When the drone's gear is down, a crank and this part lock each leg, like a knee just past straight. It joins the crank to the leg, and there is one per leg: 8,000 a year.

Datum is the crank's pin. The leg's pin is parallel to it, 34.47 mm away; both have 6 mm ground shoulders. Between the faces of crank and leg there is 3.0 mm for the part. In the locked position it must come to rest against a round screw head on the crank, 5.5 mm in diameter, centred 10 mm along the line to the leg's pin and 7.25 mm to one side of it.

Parked fully loaded on a slippery floor, the leg pushes with 310 N, 5° off the line of the pins. That leaves 27 N sideways at the leg's end, which the screw head takes up. The part turns on both pins each time the gear moves. Dust gets in.

A flat bar with two eyes fits the 3 mm gap, and at 8,000 a year it is blanked from 6061-T6 sheet and anodised. At 2.5 mm thick it keeps 0.25 mm free on each face.

The stop decides the width. The screw head's near side lies 4.5 mm from the line of the pins, so the bar is 9 mm wide and its plain edge is the contact face. The blends from the eyes end about 6 mm from the pin, so the head meets a straight edge. Both edges are alike, and the same link serves left and right.

At the stop the bar carries 310 / 22.5 = 14 MPa of compression, plus 27 N × 24.5 mm / 33.8 mm³ = 20 MPa of bending. Buckling is far off at this length.

The eyes are 13 mm across. Their 6.05 mm holes are drilled and reamed together in one jig, because the distance between them sets how far out the leg stands. The jig centres the bar by its straight edges: the 4.5 mm from edge to line of the pins sets how far past straight the knee locks, and 0.1 mm there, 10 mm from the crank's pin, turns it by 0.6°.

The part in CadQuery (millimetres):

```python
"""Link."""

import math
import cadquery as cq


def sin(degrees):
    return math.sin(math.radians(degrees))


def cos(degrees):
    return math.cos(math.radians(degrees))


GEAR_TRACK = 511
SKID_Z = 13
LEG_SPLAY = 25
LEG_L = 386
LEG_OFFSET = -4
LEG_PIVOT = (GEAR_TRACK / 2 - LEG_L * sin(LEG_SPLAY) - LEG_OFFSET * cos(LEG_SPLAY), SKID_Z + LEG_L * cos(LEG_SPLAY) - LEG_OFFSET * sin(LEG_SPLAY))
HORN_Z = -38  # where the link takes hold
PIN_D = 6
SERVO_AT = (135.5, 377)
CRANK_R = 21.5
LINK_T = 2.5
LINK_W = 9
LINK_EYE_R = 6.5
OVER_CENTRE = 8


def on_leg(x, z, lift=0):
    """Where a point of the leg lies in the frame's x and z."""
    a = LEG_SPLAY + lift
    return LEG_PIVOT[0] + x * cos(a) - z * sin(a), LEG_PIVOT[1] + x * sin(a) + z * cos(a)


def step(start, length, degrees):
    return start[0] + length * cos(degrees), start[1] + length * sin(degrees)


def bearing_to(a, b):
    return math.degrees(math.atan2(b[1] - a[1], b[0] - a[0]))


HORN_DOWN = on_leg(LEG_OFFSET, HORN_Z)
CRANK_ANGLE = bearing_to(SERVO_AT, HORN_DOWN) + OVER_CENTRE
CRANK_PIN = step(SERVO_AT, CRANK_R, CRANK_ANGLE)
LINK_L = math.dist(CRANK_PIN, HORN_DOWN)

bar = cq.Workplane("XY").box(LINK_L, LINK_W, LINK_T, centered=(False, True, False))
link = (
    cq.Workplane("XY")
    .pushPoints([(0, 0), (LINK_L, 0)])
    .circle(LINK_EYE_R)
    .extrude(LINK_T)
    .union(bar)
    .edges("|Z")
    .filter(lambda e: abs(abs(e.Center().y) - LINK_W / 2) < 0.01)
    .fillet(4)
    .faces(">Z")
    .workplane(origin=(0, 0, 0))
    .pushPoints([(0, 0), (LINK_L, 0)])
    .hole(PIN_D + 0.05)
)

result = link
```
